A 7 kg camera head turns on a fixed upright spindle of 20 mm, and this piece links the head's 8 mm floor plate to two 20 × 32 × 7 mm ball bearings on that spindle. Measured from the floor's top, the lower bearing rests on a spindle shoulder 57 mm down, and the upper one must end level with the top, where a gear wheel begins; the floor has a 44 mm centre hole and four M4 threads on a 62 mm circle. Someone may push the head with 250 N, 77 mm above the floor, the space below is a round well 130 mm across, and 150 are needed a year.

The push tries to tip the head, so the bearings go as far apart as the spindle allows: 50 mm between centres. The lower one then takes 250 × 80.5/50 = 400 N and the upper one 650 N. Side by side, 7 mm apart, the lower one would see 2,900 N.

The hub is turned from 6061. It is a sleeve 57 mm long and 44 mm across, which leaves 6 mm of wall round each bearing. Both seats are 31.98 mm for a press fit and end at shoulders, since the bore between them is only 28 mm.

The top 8 mm fit the floor's centre hole and put the head on the spindle's axis. Below the floor a flange 76 mm across takes four M4 screws from underneath. At 9 mm thick it leaves a 16 mm screw 7 mm of thread in the floor, without reaching through.

The part in CadQuery (millimetres):

```python
"""Pan hub. Its lower end lies at z = 0, and the floor's top at z = 57."""

import cadquery as cq

CLEAR = {3: 3.4, 4: 4.5, 5: 5.5, 6: 6.6, 8: 9, 10: 11}
HEAD_BEARING = (20, 32, 7)
PAN_HUB_Z, HEAD_FLOOR_Z, HEAD_FLOOR_T = 1431, 1488, 8
PAN_HUB_L, PAN_HUB_D, PAN_HUB_T, PAN_HUB_PCD = HEAD_FLOOR_Z - PAN_HUB_Z, 44, 9, 62
PAN_HUB_FLANGE = PAN_HUB_L - HEAD_FLOOR_T
PAN_HUB_OUT = [(PAN_HUB_D - 1, 0), (PAN_HUB_D, 0.5), (PAN_HUB_D, PAN_HUB_FLANGE - PAN_HUB_T), (75, PAN_HUB_FLANGE - PAN_HUB_T), (76, PAN_HUB_FLANGE - PAN_HUB_T + 0.5), (76, PAN_HUB_FLANGE - 0.5),
               (75, PAN_HUB_FLANGE), (PAN_HUB_D - 0.04, PAN_HUB_FLANGE), (PAN_HUB_D - 0.04, PAN_HUB_L - 0.5), (PAN_HUB_D - 1, PAN_HUB_L)]
HEAD_SEAT = HEAD_BEARING[1] - 0.02  # N7
PAN_HUB_IN = [(33, 0), (HEAD_SEAT, 0.5), (HEAD_SEAT, 7), (28, 7), (28, PAN_HUB_L - 7), (HEAD_SEAT, PAN_HUB_L - 7), (HEAD_SEAT, PAN_HUB_L - 0.5), (33, PAN_HUB_L)]


def turn(outside, inside):
    """Revolves about z what lies between two lines of (diameter, z)."""
    line = [(d / 2, z) for d, z in [*outside, *inside[::-1]]]
    return cq.Workplane("XZ").polyline(line).close().revolve(360, (0, 0, 0), (0, 1, 0))


hub = turn(PAN_HUB_OUT, PAN_HUB_IN)
bores = (
    cq.Workplane("XY")
    .polarArray(PAN_HUB_PCD / 2, 45, 360, 4)
    .circle(CLEAR[4] / 2)
    .extrude(PAN_HUB_L)
)

result = hub.cut(bores)
```
